A flight controller of up to 0.3 kg needs a flat, insulating mount over the power board of a spraying drone, under its canopy. From the body's centre, four posts with M3 inserts stand at (±66, 0) and (0, ±66) mm, level with an eight-sided rim 149 mm across inside. The rim's left and right sides may carry moulding stubs and must stay uncovered. Arm bolts at (±69, ±69) mm, with 9 mm washers, stand 1.8 mm above the posts. The controller has M3 holes on a 45 mm square, and leads come up from the board below. Landings reach 7 g. Keep within ±90 mm across and ±130 mm fore and aft. The yearly need is 3,000.

Phenolic laminate insulates, and a router cuts it from sheet without a mould. The plate is 146 mm wide, so it lies between the rim's sides, and 200 mm long, so it rests on the rim fore and aft.

A plain rectangle would land on the arm bolts. Each corner is therefore cut back by 48 mm, which leaves about 5 mm to the washers.

Four slots, 40 x 16 mm, let leads up beside the controller. Between them a 72 mm strip runs from post to post. At 7 g the controller weighs 21 N: 21 x 132 / 4 = 693 N mm, and on 1.5 mm of thickness that is about 26 MPa, well within what the laminate bears. All holes are 3.4 mm for M3.

CAD program (FreeCAD, mm):

```python
"""Deck."""

import math
import FreeCAD as App
import Part
from FreeCAD import Vector

M3_CLEAR = 3.4
POST_R = 66.0
DECK_W, DECK_L, DECK_T, DECK_CORNER = 146.0, 200.0, 1.5, 48.0  # it leaves the side of the well's rim free, where the body is gated
DECK_SLOT_AT, DECK_SLOT = (24.0, 44.0), (40.0, 16.0)
DECK_MOUNT = 45.0  # flight controller holes
SIDES = (1, -1)


def polar(r, angle, z=0.0):
    return Vector(r * math.cos(math.radians(angle)), r * math.sin(math.radians(angle)), z)


def slot(at, length, width, height):
    r = width / 2
    x = length / 2 - r
    a, b, c, d = Vector(-x, -r, 0), Vector(x, -r, 0), Vector(x, r, 0), Vector(-x, r, 0)
    wire = Part.Wire([
        Part.LineSegment(a, b).toShape(),
        Part.Arc(b, Vector(x + r, 0, 0), c).toShape(),
        Part.LineSegment(c, d).toShape(),
        Part.Arc(d, Vector(-x - r, 0, 0), a).toShape(),
    ])
    return Part.Face(wire).extrude(Vector(0, 0, height)).translated(at)


POSTS = [polar(POST_R, a) for a in (0, 90, 180, 270)]
DECK_OUTLINE = [Vector(sx * x, sy * y, 0) for sx, sy, flip in ((1, -1, 1), (1, 1, -1), (-1, 1, 1), (-1, -1, -1)) for x, y in [(DECK_W / 2 - DECK_CORNER, DECK_L / 2), (DECK_W / 2, DECK_L / 2 - DECK_CORNER)][::flip]]
DECK_HOLES = POSTS + [Vector(sx * DECK_MOUNT / 2, sy * DECK_MOUNT / 2, 0) for sx in SIDES for sy in SIDES]
DECK_SLOTS = [Vector(sx * DECK_SLOT_AT[0], sy * DECK_SLOT_AT[1], 0) for sx in SIDES for sy in SIDES]

outline = Part.makePolygon(DECK_OUTLINE + DECK_OUTLINE[:1])
deck = Part.Face(outline).extrude(Vector(0, 0, DECK_T))
slots = [slot(p, *DECK_SLOT, DECK_T) for p in DECK_SLOTS]
holes = [Part.makeCylinder(M3_CLEAR / 2, DECK_T, p) for p in DECK_HOLES]
deck = deck.cut(slots + holes)

result = deck
Part.show(result)
```
